Six winding leads pass from a motor's air space into its terminal box, through a window with metal edges. Something must hold the leads off that metal and keep the cooling air out of the box. Datum: the window's centre.

- Window: 30 x 56 mm, corner radius 8 mm, in a 5 mm floor.
- Below the floor a gasket reaches 1.5 mm into the window all round and can serve as a ledge.
- Leads: 6 mm outside, at x = -9, 0 and 9 mm, in two rows at y = ±13.5 mm.
- The air below is at up to 600 Pa and about 110 °C.
- The leads have no lugs yet when the part goes on.
- 1,000 a year.

Air at 600 Pa on a 30 x 56 mm window pushes with only 1 N, so friction can hold the part and no fastener is needed. The heat decides the material: silicone keeps its spring at 110 °C.

It is a flat piece, 3 mm thick, die cut from sheet in one stroke with all its holes. The outline is 0.3 mm a side larger than the window, which makes it 30.6 x 56.6 mm. It is pressed in from above and stops on the gasket's ledge.

The six holes are 5.7 mm for 6 mm leads, so each grips and seals its lead. They need no slits, because the bare lead ends are threaded through before the lugs are crimped on. Between neighbouring holes 3.3 mm of rubber remains, and the outer leads stay 3 mm clear of the metal edge.

The part in build123d (millimetres):

```python
"""Lead bush. Pressed into the base's window, on the gasket: it grips the leads and keeps them off the metal, and the cooling air out of the box.
The origin is the middle of the terminal box, so the window's centre lies at x = -69, y = 0; z = 0 is the bush's underside."""

from build123d import *

WINDOW_X, WINDOW_L, WINDOW_W, WINDOW_R = 114, 32, 56, 8  # way of the winding leads
BOX_X = 184
LEAD_D = 6
LEAD_LANES = (106, 115, 124)
LEAD_Y = 13.5
BUSH_T = 3
BUSH_GRIP = 0.3


def lead_window(grow=0.0):
    with BuildSketch() as window:
        with Locations((WINDOW_X - BOX_X + 1, 0)):
            RectangleRounded(WINDOW_L - 2 + 2 * grow, WINDOW_W + 2 * grow, WINDOW_R + grow)
    return window.sketch


with BuildPart() as bush:
    with BuildSketch():
        add(lead_window(BUSH_GRIP))
        with Locations(*[(lane - BOX_X, side * LEAD_Y) for lane in LEAD_LANES for side in (-1, 1)]):
            Circle((LEAD_D - BUSH_GRIP) / 2, mode=Mode.SUBTRACT)
    extrude(amount=BUSH_T)

result = bush.part
```
